A small camera looks along the robot's water barrel from below. Its clamp needs something to hold on to, and that is your part.

Use the barrel's axis for radius, and the clamp's rear face as zero along the barrel, forward positive.
- The only place to fix to is a cast aluminium socket, 82 mm outside, from −54 to −8 mm. It holds 12 bar, so no holes in it. Inside are the nozzle's M68 x 2 thread, from −36 to −19 mm, and from there to the mouth a 70.1 mm bore in which its O-ring seals. The wall is 7 mm over the thread and 6 mm over the bore.
- The clamp covers 0 to 20 mm. It lies flat against one side of your part, 4 mm off the barrel's middle plane, with two M4 screws at 68 mm radius, at 4.5 and 15.5 mm.
- The camera's axis is at 91 mm radius.

Camera and clamp are light, but people will grab them: allow for 100 N sideways at the camera. The view must not shift. Outdoors, wet, with foam solution. 100 a year.

With no holes allowed in the socket, the post is welded on, so it has to be a weldable aluminium. It is welded to the casting before the socket is bored and threaded: the root lies right over the nozzle's thread and O-ring, and the heat would pull a finished bore out of round. A flat fin of 8 mm 6061-T6 puts one face exactly 4 mm off the middle plane when it stands centred.

Its root is 22 mm long, from −34 to −12 mm, well within the socket's cylinder. From there it leans forward and outward to a strip between 59 and 73 mm radius, which carries two M4 threads through the full 8 mm.

A 100 N shove at the camera acts 50 mm out from the root: 5 N m on 22 × 8²/6 = 235 mm³, or 21 MPa, and twisting adds about 9 MPa of shear. That is low even for 6061 softened by welding.

The outline is laser cut with rounded outer corners, and the threads are drilled and tapped in a jig. It is painted together with the casting.

The model, in CadQuery:

```python
"""Camera post. A fin on the cast socket: X runs outward from the barrel's axis, Y along the barrel from the clamp's rear face,
and Z from the side that the clamp lies on, so the barrel's middle plane is at Z = 4."""

import cadquery as cq
from cadquery.selectors import NearestToPointSelector

SOCKET_D = 82
CAMERA_CLAMP_T = 20
CAMERA_POST_T = 8
CAMERA_POST_R = 73

POST_SCREWS = [(CAMERA_POST_R - 5, CAMERA_CLAMP_T / 2 + z) for z in (-5.5, 5.5)]

root, tip = SOCKET_D / 2, CAMERA_POST_R
post = (
    cq.Workplane("XY")
    .polyline([(root, -34), (root + 12, -34), (tip, -14), (tip, 30), (tip - 14, 30), (tip - 14, 6), (root + 4, -12), (root, -12)])
    .close()
    .extrude(CAMERA_POST_T)
)
for x, y, r in [(root + 12, -34, 5), (tip, -14, 5), (tip, 30, 4), (tip - 14, 30, 4), (tip - 14, 6, 8)]:
    post = post.edges("|Z").edges(NearestToPointSelector((x, y, CAMERA_POST_T / 2))).fillet(r)

post = post.faces(">Z").workplane(origin=(0, 0, 0)).pushPoints(POST_SCREWS).hole(4)

result = post
```
